Three spindles in a robot's wrist each carry a bevel gear. This part holds the two bearings of one spindle and sets its gear's position. Distances run outward from the point where the gears' axes cross.

- Housing: bore 86 mm from 52 to 100 mm. The face at 100 mm has four M6 threads on a 100 mm circle.
- Bearings: one design must take either 25 x 47 x 12 mm at 52 and 96 mm, or 30 x 47 x 9 mm at 55 and 96 mm.
- One spindle also has a lip seal, 42 mm outside and 7 mm wide, at 87 to 94 mm.
- A pulley's hub begins at 108 mm.
- Beside one spindle stand a clamp ring and its screw heads, 27 mm from the spindle's axis at the nearest. They reach out to 59 mm.
- The gear must be adjustable along its axis by ±0.3 mm at assembly.
- Tooth forces up to 0.9 kN, belt pull up to 0.5 kN. The bearings run in oil mist or grease.
- 900 a year.

Gear and bearings are to be built up on the bench and put in as a unit, so the part is a flanged sleeve. It is turned from hollow 6061-T6 bar: the loads are below 1 kN, and the weight hangs at the end of the arm.

Both bearing types are 47 mm outside. Two 47 mm seats, each 12 mm deep, end on shoulders at 64 and 96 mm, which suit either width. Between them the bore is 42 mm, so it forms the shoulders and also takes the seal. The seal's rubber is some 0.3 mm larger than this bore, and a sharp edge at 96 mm would shave it on the way in. That edge therefore has a chamfer 1 mm long at 20° to the axis, which opens it to 42.7 mm.

The body is 85.9 mm across and slides in the housing's bore by hand. The flange is 7.5 mm thick and ends at 108 mm with a 0.5 mm shim under it. Shims from 0.2 to 0.8 mm then move the whole spindle, so each gear can be set without cutting anything. A 114 mm rim gives the four screws their seats. Around the inner bearing the nose is 53 mm across up to 60 mm, to pass the clamp ring and its screw heads. At 54 mm its radius would be 27 mm, which is also where the screw heads begin, so tolerances could make them touch. 53 mm gives 0.5 mm of room and leaves a 3 mm wall around the bearing.

CAD program (build123d, mm):

```python
"""Short sleeve."""

import math
from collections import namedtuple
from build123d import *

Z = Vector(0, 0, 1)
HERE = Location()


def polar(r, angle):
    return r * math.cos(math.radians(angle)), r * math.sin(math.radians(angle))


def ring(d, count, phase=0.0):
    return [polar(d / 2, phase + 360 * k / count) for k in range(count)]


CLEARANCE = {3: 3.4, 4: 4.5, 5: 5.5, 6: 6.6, 8: 9, 10: 11, 12: 13.5, 16: 17.5, 20: 22, 24: 26}
SPIGOT_PLAY = 0.1
FORK_LEFT = 100
SLEEVE_D, SLEEVE_FROM, SLEEVE_FLANGE, SLEEVE_CIRCLE, SLEEVE_RIM = 86, 52, 8, 100, 114
SHORT_SLEEVE = FORK_LEFT + SLEEVE_FLANGE
SHIM = 0.5  # each mitre gear is set for contact and backlash by a shim of its own, chosen from 0.2 to 0.8 in steps of 0.05
Drilling = namedtuple("Drilling", "at along d depth tap thread ream pitch", defaults=(0, 0, 0, 0))


def point(place, *xyz):
    return (place * Pos(*xyz)).position


def way(place, v=Z):
    return point(place, *v) - place.position


def holes(place, spots, d, depth, ream=0):
    """Holes that go down from the plane of place."""
    return [Drilling(point(place, *s), -way(place), d, depth, ream=ream) for s in spots]


def spun(profile, place=HERE):
    """The solid that a profile of (radius, z) sweeps about the z of place."""
    return place * Solid.revolve(Face(Wire.make_polygon([(r, 0, z) for r, z in profile])), 360, Axis.Z)


def turn(profile, place=HERE, mode=Mode.ADD):
    add(spun(profile, place), mode=mode)


def drill(drillings):
    """Cuts the holes, each with its drill's point; threads are plain."""
    bits = []
    for h in drillings:
        wide, deep = (h.tap, h.thread) if h.tap else (h.ream, h.depth)
        profile = [(0, 0), *([(wide / 2, 0), (wide / 2, deep), (h.d / 2, deep)] if wide else [(h.d / 2, 0)]), (h.d / 2, h.depth), (0, h.depth + 0.3 * h.d)]
        bits.append(spun(dict.fromkeys(profile), Plane(h.at, z_dir=h.along).location))
    add(bits, mode=Mode.SUBTRACT)


def diameters(d):
    """At the start and the end of a step; a cone is given by both."""
    return d if isinstance(d, tuple) else (d, d)


def stepped(start, *steps, edge=0.5):
    """The profile of a shaft from its start and the (diameter, end) of each step, with a lead-in at both ends."""
    side, z = [], start
    for d, end in steps:
        a, b = diameters(d)
        side, z = [*dict.fromkeys([*side, (a / 2, z), (b / 2, end)])], end
    return [(0, start), (side[0][0] - edge, start), (side[0][0], start + abs(edge)), *side[1:-1], (side[-1][0], z - abs(edge)), (side[-1][0] - edge, z), (0, z)]


def hollow(start, *steps):
    """The same for a bore."""
    return stepped(start, *steps, edge=-0.5)


SLEEVE_SCREWS = ring(SLEEVE_CIRCLE, 4)


def sleeve_outside(end):
    """Its nose passes the clamp ring's screw heads with 0.5 to spare."""
    return SLEEVE_FROM, (53, SLEEVE_FROM + 8), (SLEEVE_D - SPIGOT_PLAY, end - SLEEVE_FLANGE + SHIM), (SLEEVE_RIM, end)


def sleeve_inside(end):
    """A cone of 20 degrees behind the outer seat leads the seal into its bore."""
    return SLEEVE_FROM, (47, SLEEVE_FROM + 12), (42, end - 13), ((42, 42.73), end - 12), (47, end)


def sleeve_holes(end):
    return holes(Pos(0, 0, end), SLEEVE_SCREWS, CLEARANCE[6], SLEEVE_FLANGE + 1)


end = SHORT_SLEEVE

with BuildPart() as p:
    turn(stepped(*sleeve_outside(end)))
    turn(hollow(*sleeve_inside(end)), mode=Mode.SUBTRACT)
    drill(sleeve_holes(end))

result = p.part
```
